Needed: the piston of a paste pump, 300 a year. It pushes cream, sauce or honey out of a barrel and draws the next charge in.

Datum: the piston's rear face, flush with the barrel's mouth at the start of the stroke.
- Barrel: stainless, 73 mm bore, 292 mm long, with a tapered mouth. Stroke 250 mm.
- Rod: a 22 mm stem with a head 6 mm thick, 40 mm round, with flats 36 mm apart. The head's front face is 13 mm inside the piston.
- The piston must centre itself in the barrel, and come off the rod sideways by hand for washing.
- Push 1178 N, pull 990 N, 2.8 bar in the paste.
- Product up to 60 °C, often with mineral oil. No paste may pass to the rear.

PTFE slides on the steel barrel without scoring it and stands up to oils and detergent. I turn the piston from bar and mill the slot.

PTFE grows more than steel. From 20 to 60 °C, 72 mm gains 72 x 40 x 0.000114 = 0.33 mm on the barrel. At 72.2 mm the piston starts with 0.8 mm of play and cannot jam.

Two O-rings of 3.5 mm cord do the sealing. Their grooves have a 67.2 mm floor, which squeezes them by 17%.

The T-slot runs right across the rear: 24 mm wide at the opening and 38 mm behind a 6.8 mm lip. That gives the rod 1 mm on each side and 0.2 mm of end play. The slot stops 13 mm deep, so the paste meets a closed face 25 mm thick.

The length is 38 mm. With 250 mm of stroke, this leaves 4 mm of barrel ahead at the end.

The part in FreeCAD (millimetres):

```python
"""Piston."""

import FreeCAD as App
import Part
from FreeCAD import Vector

EXTENSION_D = 22
THRUST_AF = 36
THRUST_T = 6
PISTON_FLOAT, SLOT_PLAY, SLOT_DEPTH = 1, 0.2, 13
PISTON_D, PISTON_L, PISTON_RING_Z = 72.2, 38, (19, 31)  # PTFE grows 0.6 more than the barrel by 90 C
PISTON_RING = (67, 3.5, 4.7)
PISTON_GROOVE = (67.2, *PISTON_RING[1:])  # squeezes 17% cold and 25% at 90 C


def groove(ring, z, outside):
    base = Vector(0, 0, z - ring[2] / 2)
    outer = Part.makeCylinder(outside / 2 + 1, ring[2], base)
    return outer.cut(Part.makeCylinder(ring[0] / 2, ring[2], base))


SLOT_NECK, SLOT_W, SLOT_LIP = EXTENSION_D + 2 * PISTON_FLOAT, THRUST_AF + 2 * PISTON_FLOAT, SLOT_DEPTH - THRUST_T - SLOT_PLAY

piston = Part.makeCylinder(PISTON_D / 2, PISTON_L)
piston = piston.makeChamfer(1, [e for e in piston.Edges if isinstance(e.Curve, Part.Circle)])
for z in PISTON_RING_Z:
    piston = piston.cut(groove(PISTON_GROOVE, z, PISTON_D))
for width, z in ((SLOT_NECK, 0), (SLOT_W, SLOT_LIP)):
    slot = Part.makeBox(width, 2 * PISTON_D, SLOT_DEPTH - z, Vector(-width / 2, -PISTON_D, z))
    piston = piston.cut(slot)

result = piston.removeSplitter()
Part.show(result)
```
